At each end of a small field robot's chassis, a cross member holds two wheel-suspension pins and ties them to the deck above. Take the datum midway between the pin axes, on the plane of their end faces; x across, y towards the pins, z up.

The pins are 6 mm thick, at x ±20, z 0, each with an M3 thread in its end. Their far ends are screwed to a second cross member, tied in turn to the rest of the frame, which hangs from the deck on three more pairs of posts. Two M3 posts come down from the deck at x ±50, y 13 and end at z 38. At the front end an arm mount lies against the plane y −2, flush with the deck's lip, with M3 screws at x ±20, z 20. Their inner side can't be reached after assembly.

A wheel hitting a stone puts 420 N crosswise on one pin end, and up to 320 N along the pin. The ground is 62 mm below the pins; stay at least 40 mm above it. Mud and dew are normal. Two a year, preferably identical.

Two flat faces at right angles do this job, so it is one piece of 2 mm 5052, laser-cut and bent once. The sheet's thickness brings its outer face to y −2, flush with the lip.

The upright wall is 120 mm wide and runs from 14 mm below the pins to 38 mm above them, which leaves 48 mm to the ground. Its top is bent towards the pins into a flange 22 mm deep, where 3.4 mm holes meet the posts.

The pin screws pass through 3.4 mm holes. The crosswise knock presses on 3 × 2 mm of sheet: 420/6 = 70 MPa. The push along the pin is worse: 320 × 37 mm on 80 mm³, the whole width of the bend, would be about 150 MPa. But only two posts hold the flange, and the nearer one takes 70% of the push through some 24 mm of bend, or 16 mm³: about 520 MPa, where 5052-H32 yields at about 190. Alone, the plate would bend at about 120 N, so the other 200 N must pass along the pins to the rest of the frame. Shared evenly by all four pairs of posts, the push gives about 130 MPa; how evenly they share it is to be tested on the assembled frame, with 320 N along one pin, before the robot is driven: no plate may stay bent. At x ±20, z 20 the holes are 4.2 mm for pressed-in nuts, since no spanner gets behind them. The others are 4 mm on a 10 mm pitch. One drawing serves both ends.

The model, in CadQuery:

```python
"""End plate."""

import cadquery as cq

SHEET, BEND_R = 2, 2
GRID = 10
FRAME_HOLE = 4
CLINCH_HOLE = 4.2
M3_CLEAR = 3.4
AXLE_Z = 62
PIVOT_X = 20
PIN_L = 76
DECK_Z = 142
DECK_W = 120
EDGE_X = 50  # outer row of the grid
FRAME_POST, FRAME_Z, FLANGE, POST_Y = 40, 48, 22, 25
FLANGE_Z = DECK_Z - SHEET - FRAME_POST
BAY_R = 6
NOSE_BOLT_Z = AXLE_Z + 2 * GRID
BRACKET_BOLT_X = 20


def grid(columns, rows, y=0):
    return [((i - (columns - 1) / 2) * GRID, y + (j - (rows - 1) / 2) * GRID) for j in range(rows) for i in range(columns)]


WALL_HOLES = [(x, z, {(PIVOT_X, 0): M3_CLEAR, (BRACKET_BOLT_X, NOSE_BOLT_Z - AXLE_Z): CLINCH_HOLE}.get((abs(x), z), FRAME_HOLE)) for x, z in grid(11, 3, GRID)]
TOP_HOLES = [(x, PIN_L / 2 - POST_Y) for x in (-EDGE_X, EDGE_X)]
width = DECK_W

low, high = FRAME_Z - AXLE_Z, FLANGE_Z - AXLE_Z
outer_r = BEND_R + SHEET

plate = (
    cq.Workplane("YZ")
    .moveTo(0, low)
    .lineTo(0, high - outer_r)
    .tangentArcPoint((BEND_R, BEND_R))
    .lineTo(FLANGE - SHEET, high - SHEET)
    .lineTo(FLANGE - SHEET, high)
    .lineTo(BEND_R, high)
    .tangentArcPoint((-outer_r, -outer_r))
    .lineTo(-SHEET, low)
    .close()
    .extrude(width / 2, both=True)
    .edges("|Z and >Y")
    .fillet(BAY_R)
)

plate = plate.cut(
    cq.Workplane("XY", origin=(0, 0, high - SHEET))
    .pushPoints(TOP_HOLES)
    .circle(M3_CLEAR / 2)
    .extrude(SHEET)
)

for d in (FRAME_HOLE, CLINCH_HOLE, M3_CLEAR):
    spots = [(x, z) for x, z, hole_d in WALL_HOLES if hole_d == d]
    plate = plate.cut(cq.Workplane("XZ").pushPoints(spots).circle(d / 2).extrude(SHEET))

result = plate
```
